The rear wall of a wafer aligner also carries its electronics, and must come off with them as one unit.

Seen from inside, datum is the middle of the opening's lower edge, x to the right. The opening is 221 wide and 144.5 mm high. Posts on its inner face have M3 threads at x ±106, heights 15 and 131, and an M4 thread for the earth screw at x 106, height 90.

Boards stand 8 mm in from the panel's outer face. The controller is centred at (21, 96), with 3.2 mm holes at 0 and ±63.5 across, ±37.5 up. Three drivers are centred at x -61, 0 and 61, height 28, with holes at ±24 across, ±18 up.

A nine-way D-sub at (-71, 112) needs an opening of 18.4 x 10 and has posts 25 mm apart. A power connector with an M16 body goes at (-71, 82). Plugs are pushed and pulled by hand. 300 a year.

Everything here is holes in a flat sheet, so laser cutting gives the whole part in one pass. I take 1.5 mm 5052-H32, anodised: soft enough for self-clinching standoffs, which need no loose nuts behind the boards. The four boards ask for 6 + 3 x 4 = 18 of them, in 4.2 mm holes.

The panel measures 220.2 x 143.7 mm, which leaves a 0.4 mm gap all round, so it lifts out without scraping its neighbours. Its corners have a radius of 1.5 mm.

Four 3.4 mm holes near the sides hold it to the posts. The earth screw has its own 4.5 mm hole. The D-sub's opening has 2 mm corners and two 3.4 mm holes for its posts; the power connector gets a round hole of 16.2 mm. Both connectors sit left of the controller, 35 mm in from a line of screws, which helps the thin sheet when a plug is pushed in.

The part in build123d (millimetres):

```python
"""Back panel, seen from inside: x to the right, y up, z toward the viewer from the outer face at z = 0.
The opening's lower edge is at y = 10, so every height here is 10 more than from that edge."""

from build123d import *

UP = (0, 0, 1)
CUT = Mode.SUBTRACT


def grid(firsts, seconds):
    return [(a, b) for a in firsts for b in seconds]


def pair(half, middle=0):
    return middle - half, middle + half


def corners(xs, ys):
    return [(xs[0], ys[0]), (xs[1], ys[0]), (xs[1], ys[1]), (xs[0], ys[1])]


def plan(frame, points):
    """Points of a module's frame, as the frame that carries it has them."""
    return [tuple((frame * Pos(*p)).position)[:2] for p in points]


def spots(way, level, points):
    """Places of holes and screws on the face that looks along way; points give the other two coordinates."""
    k = [abs(v) for v in way].index(1)
    return [Plane((*p[:k], level, *p[k:]), z_dir=way).location for p in points]


CLEARANCE = {2: 2.4, 2.5: 2.9, 3: 3.4, 4: 4.5, 5: 5.5}
COUNTERBORE = {2: 4.2, 2.5: 5, 3: 6.5, 4: 8, 5: 10}
HALF_W = 112
BASE_T = 10
BOX_TOP = 156
SHEET = 1.5
SEAM = 0.4
INNER_W = HALF_W - SHEET
BACK_SCREW_X, BACK_SCREW_Z, EARTH_Z = 106, (25, 141), 100
PLATE_CORNER = 2
STANDOFF_D = 4.2
CONTROLLER_AT = (21, 106)
CONTROLLER_HOLES = grid((-63.5, 0, 63.5), pair(37.5))
DRIVERS_AT = grid((-61, 0, 61), [38])
DRIVER_HOLES = grid(pair(24), pair(18))
STANDOFFS = plan(Pos(*CONTROLLER_AT), CONTROLLER_HOLES) + [p for at in DRIVERS_AT for p in plan(Pos(*at), DRIVER_HOLES)]
SERIAL_AT, SERIAL_CUTOUT, SERIAL_POSTS = (-71, 122), (18.4, 10), grid(pair(12.5), [0])  # IEC 60807-3 D-sub, nine pins
POWER_AT = (-71, 92)
POWER_NUT = (16, 19, 3)


def outline(points, plane=Plane.XY):
    """A sketch through corners (a, b) or (a, b, radius)."""
    with BuildSketch(plane) as sketch:
        Polygon(*[p[:2] for p in points], align=None)
        for a, b, radius in (p for p in points if len(p) == 3):
            fillet(sketch.vertices().sort_by_distance((a, b, 0))[0], radius)
    return sketch.sketch


def slab(points, z0, z1, mode=Mode.ADD):
    extrude(outline(points, Plane.XY.offset(z0)), z1 - z0, dir=UP, mode=mode)


def block(xs, ys, zs, radius=0, mode=Mode.ADD):
    slab([(*c, radius) if radius else c for c in corners(xs, ys)], *zs, mode)


def drill(places, d, depth):
    with Locations(*places):
        Cylinder(d / 2, depth, align=(Align.CENTER, Align.CENTER, Align.MAX), mode=CUT)


def screw_holes(places, m, depth, sink=0):
    drill(places, CLEARANCE[m], depth)
    if sink:
        drill(places, COUNTERBORE[m], sink)


def window(places, length, width, depth, radius=None):
    """A pocket or opening with corners of this radius, or else with round ends."""
    with BuildSketch(*[Plane(p) for p in places]) as sketch:
        if radius:
            RectangleRounded(length, width, radius)
        else:
            SlotOverall(length, width)
    extrude(sketch.sketch, -depth, mode=CUT)


with BuildPart() as part:
    block(pair(INNER_W - SEAM), (BASE_T + SEAM, BOX_TOP - SHEET - SEAM), (0, SHEET), SHEET)
    screw_holes(spots(UP, SHEET, grid(pair(BACK_SCREW_X), BACK_SCREW_Z) + plan(Pos(*SERIAL_AT), SERIAL_POSTS)), 3, SHEET)
    screw_holes(spots(UP, SHEET, [(BACK_SCREW_X, EARTH_Z)]), 4, SHEET)
    drill(spots(UP, SHEET, STANDOFFS), STANDOFF_D, SHEET)
    window([Pos(*SERIAL_AT, SHEET)], *SERIAL_CUTOUT, SHEET, PLATE_CORNER)  # nine-pin D-sub plug, mounted from inside
    drill(spots(UP, SHEET, [POWER_AT]), POWER_NUT[0] + 0.2, SHEET)  # M12 connector with an M16 body

result = part.part
```
